Four of these posts hold the top plate of a small quadcopter 35 mm above its bottom plate. From the middle of the frame, with the nose towards -x, they stand at (-40, ±16.25) and (38.5, ±11.25).

M3 screws enter both ends: 6 mm deep from below, tightened to 0.9 N m, and up to 7.8 mm deep from above, at 0.5 N m. A camera case 26 mm wide has to pass between the front pair, and upright camera plates begin at x = -36.3, just behind them. Those plates are 35.08 mm tall without their tabs and are held only by the squeeze between top and bottom plate, so the posts' length decides whether they stay tight.

A 100 N push on the top plate is shared by all four. They are used outdoors, in the wet. We need 8,000 a year, all the same.

Room at the nose fixes the diameter. With axes 32.5 mm apart, 6 mm posts leave 26.5 mm for the 26 mm case, and 0.7 mm to the camera plates.

The load is light, about 25 N each from the push. The screws load the post more: 0.9 N m gives roughly 0.9 / (0.2 x 0.003) = 1,500 N. Round the thread, a 6 mm end has 21 mm² of metal, so it sees about 71 MPa. 6061-T6 carries that easily and turns well from bar; anodising protects it.

Each end keeps the full 6 mm for 8 mm of length, which covers the engaged thread, and the middle is turned down to 5 mm to save mass. The threads are 10 mm deep, so neither screw bottoms.

The end faces are held to 35 mm within 0.02. The camera plates have only 0.08 mm of squeeze, and a long post would eat it up.

The model, in OpenSCAD:

```openscad
// Standoff, drawn about its own axis; z = 0 is the lower end, which stands on the bottom plate.

$fn = 96;

thread_d = 3;  // M3
thread_pitch = 0.5;
standoff_l = 35;
standoff_d = 6;
standoff_waist_d = 5;
standoff_end_l = 8;
standoff_taper_l = 0.5;
standoff_chamfer = 0.2;
tap_drill_d = thread_d - thread_pitch;
drill_point = 118;
thread_depth = 10;
drill_depth = 12;

outer = standoff_d / 2;
waist = standoff_waist_d / 2;
thread = thread_d / 2;
pilot = tap_drill_d / 2;
point = pilot / tan(drill_point / 2);

module half_profile() {
    polygon([
        [thread + standoff_chamfer, 0],
        [outer - standoff_chamfer, 0],
        [outer, standoff_chamfer],
        [outer, standoff_end_l],
        [waist, standoff_end_l + standoff_taper_l],
        [waist, standoff_l / 2],
        [0, standoff_l / 2],
        [0, drill_depth + point],
        [pilot, drill_depth],
        [pilot, thread_depth],
        [thread, thread_depth],
        [thread, standoff_chamfer]
    ]);
}

module standoff() {
    rotate_extrude()
        union() {
            half_profile();
            translate([0, standoff_l])
                mirror([0, 1])
                    half_profile();
        }
}

standoff();
```
